- Two of these keep a sensing needle from touching the earthed steel tube around it. One sits in the tube's lower mouth, one near its top.
- Datum: the tube's axis. Each end of the tube has a counterbore 5.5 mm across. The lower is 4 mm deep; the upper is 6 mm, of which an O-ring needs the last 2 mm. Between them the tube's bore is 4.6 mm.
- What passes: the bare needle, 2.4 mm, below; its 3 mm sleeve above.
- Motion: to stir, the needle swings about the O-ring, 0.23 mm each way at the lower guide.
- When the needle pierces foil with 10 N, it leans on the lower guide.
- The needle is threaded in from above, first through an insulator. The insulator's 3.2 mm bore ends 78 mm above the upper guide's lower end; from there it is 79 mm to the lower guide. The needle's point is 1.4 mm across, and its sleeve starts 105 mm behind the point.
- Splashes of water-based liquid; up to 40 °C.
- 600 a year.

The guide must insulate, slide on steel and shrug off water. Acetal does all three and turns cleanly from bar.

One shape serves both places. The 3.1 mm bore lets the 3 mm sleeve through the upper guide with 0.05 mm a side, of which the press fit takes about half. In the lower one the 2.4 mm needle has 0.35 mm a side, 0.32 mm once the guide is pressed in, more than its swing of 0.23 mm, so it stirs without rubbing. Under a piercing load it crosses that gap and finds support.

The outside is 5.55 mm, 0.05 mm over the counterbore, so the guide presses in and needs no glue. It is 4 mm long: flush in the lower counterbore, and leaving the O-ring its 2 mm in the upper.

A 45 degree cone opens the upper end to 4 mm and leads the needle's point into the bore, where nobody can see it. In the lower guide the tube's bore is 4.6 mm, so a flat ledge 0.3 mm wide is left all round, but the point of a straight needle can't reach it. When the point arrives, the sleeve has 0.1 mm a side in the insulator and the bare needle 0.32 mm in the upper guide. At its most aslant the needle is then 0.32 + (0.1 + 0.32) x 79 / 78 = 0.75 mm off the axis at the lower guide. With half the point's width that makes 1.45 mm, and the ledge begins at 2 mm. A wider cone would only take from the flat on which the O-ring rests in the upper guide.

The part in build123d (millimetres):

```python
"""Needle guide."""

from build123d import *

GUIDE_D = 5.5
GUIDE_L = 4
GUIDE_GRIP = 0.05
GUIDE_BORE = 3.1
GUIDE_MOUTH = 4


def outline(points, plane=Plane.XY, r=0):
    with BuildSketch(plane) as sketch:
        with BuildLine():
            Polyline(*points, close=True)
        make_face()
        if r:
            fillet(sketch.vertices(), r)
    return sketch.sketch


def turned(profile):
    """A solid about z from its half section, as (diameter, z)."""
    with BuildPart() as part:
        revolve(outline([(d / 2, z) for d, z in profile], Plane.XZ), Axis.Z)
    return part.part


d = GUIDE_D + GUIDE_GRIP

result = turned([(GUIDE_BORE, 0), (d, 0), (d, GUIDE_L), (GUIDE_MOUTH, GUIDE_L), (GUIDE_BORE, GUIDE_L - (GUIDE_MOUTH - GUIDE_BORE) / 2)])
```
